- Job: the fixed beam of a small motorised slide. It guides the carriage, houses the drive belt and bolts to the customer's frame.
- Datum: the beam's centre line.
- Wheels: axes 20 mm above and below, radius 12 mm, 45° flanks either side of a 5 mm crown.
- Belt: 6 mm wide, lying along the top with its back 8 mm above the datum and its teeth 1.4 mm below that. At each end it is folded to 2 mm thick and clamped by a screw through an M5 T-nut 9.6 mm wide and 1.5 mm thick.
- Frame: M5 T-nuts on the front, flat face 10 mm from the datum.
- Ends: a stop cap on each, held by one central M5 screw reaching 8.6 mm in.
- Length: an 88 mm carriage travels 390 mm between stops that reach 11 mm in from each end.
- Load: 20 N at mid-span, supports 480 mm apart, sag at most 0.2 mm.
- Indoors; 500 a year.

The travel fixes the length: 390 + 88 + 2 × 11 = 500 mm. Everything else is a constant section, so I use an extrusion in 6063 aluminium, sawn to length and anodised black.

The section is 20 × 20 mm with the same slot on all four sides. Each mouth is 9 mm wide with 45° bevels for the wheel flanks, narrowing to a 6.4 mm throat that leaves the belt 0.2 mm a side. Behind it the slot is 11 mm wide, from lips at 8.2 mm to a floor at 4 mm. That 4.2 mm takes the 2 mm belt fold and the 1.5 mm nut with 0.7 mm to spare, and the running teeth clear the floor by 2.6 mm.

The second moment is about 6,800 mm⁴, so sag is 20 × 480³ / (48 × 69,000 × 6,800) = 0.10 mm.

The 4.2 mm centre bore is the core size for M5, so each end is simply tapped, 12 mm deep.

CAD program (CadQuery, mm):

```python
"""Rail. Its slots take the M5 T-nuts of the 20 series. The user bolts it by the front slot: flat on uprights at its ends, or on 1 mm washers where a wall runs past the axles' tips."""

from math import hypot, sqrt
import cadquery as cq

M5 = 5
RAIL_LENGTH = 500
RAIL_SIZE = 20
RAIL_CORNER = 1.5
RAIL_BORE = 4.2  # core size of M5
RAIL_TAP_DEPTH = 12  # M5 in each end
RAIL_WEB = 1.3
RAIL_BLEND = 0.4
SLOT_MOUTH = 9  # across the 45 degree bevels
SLOT_THROAT = 6.4  # passes the widest belt in the narrowest extrusion
SLOT_WIDTH = 11
SLOT_LIP = 8.2  # underside of the lips
SLOT_FLOOR = 4
RAIL_TOP = RAIL_SIZE / 2


def slot_corners():
    """One side of the top slot, from its mouth to its floor: (across, up, radius)."""
    web = RAIL_WEB / sqrt(2)
    return [
        (SLOT_MOUTH / 2, RAIL_TOP, RAIL_BLEND),
        (SLOT_THROAT / 2, RAIL_TOP - (SLOT_MOUTH - SLOT_THROAT) / 2, 0),
        (SLOT_THROAT / 2, SLOT_LIP, 0),
        (SLOT_WIDTH / 2, SLOT_LIP, RAIL_BLEND),
        (SLOT_WIDTH / 2, SLOT_WIDTH / 2 + web, RAIL_BLEND),
        (SLOT_FLOOR - web, SLOT_FLOOR, 0),
    ]


def rail_corners():
    """The rail's whole outline, anticlockwise: (across, up, radius)."""
    half = slot_corners()
    side = [(RAIL_TOP, RAIL_TOP, RAIL_CORNER), *half, *[(-u, v, r) for u, v, r in reversed(half)]]
    return [(u * c - v * s, u * s + v * c, r) for c, s in ((1, 0), (0, 1), (-1, 0), (0, -1)) for u, v, r in side]


corners = rail_corners()
rail = (
    cq.Workplane("YZ")
    .workplane(offset=-RAIL_LENGTH / 2)
    .polyline([(u, v) for u, v, _ in corners])
    .close()
    .extrude(RAIL_LENGTH)
)
for radius in (RAIL_CORNER, RAIL_BLEND):
    spots = [(u, v) for u, v, r in corners if r == radius]
    rail = (
        rail.edges("|X")
        .filter(lambda e: any(hypot(e.Center().y - u, e.Center().z - v) < 1e-6 for u, v in spots))
        .fillet(radius)
    )

rail = rail.faces(">X").workplane().hole(RAIL_BORE)
for end in ("<X", ">X"):
    rail = rail.faces(end).workplane().hole(M5, RAIL_TAP_DEPTH)

result = rail
```
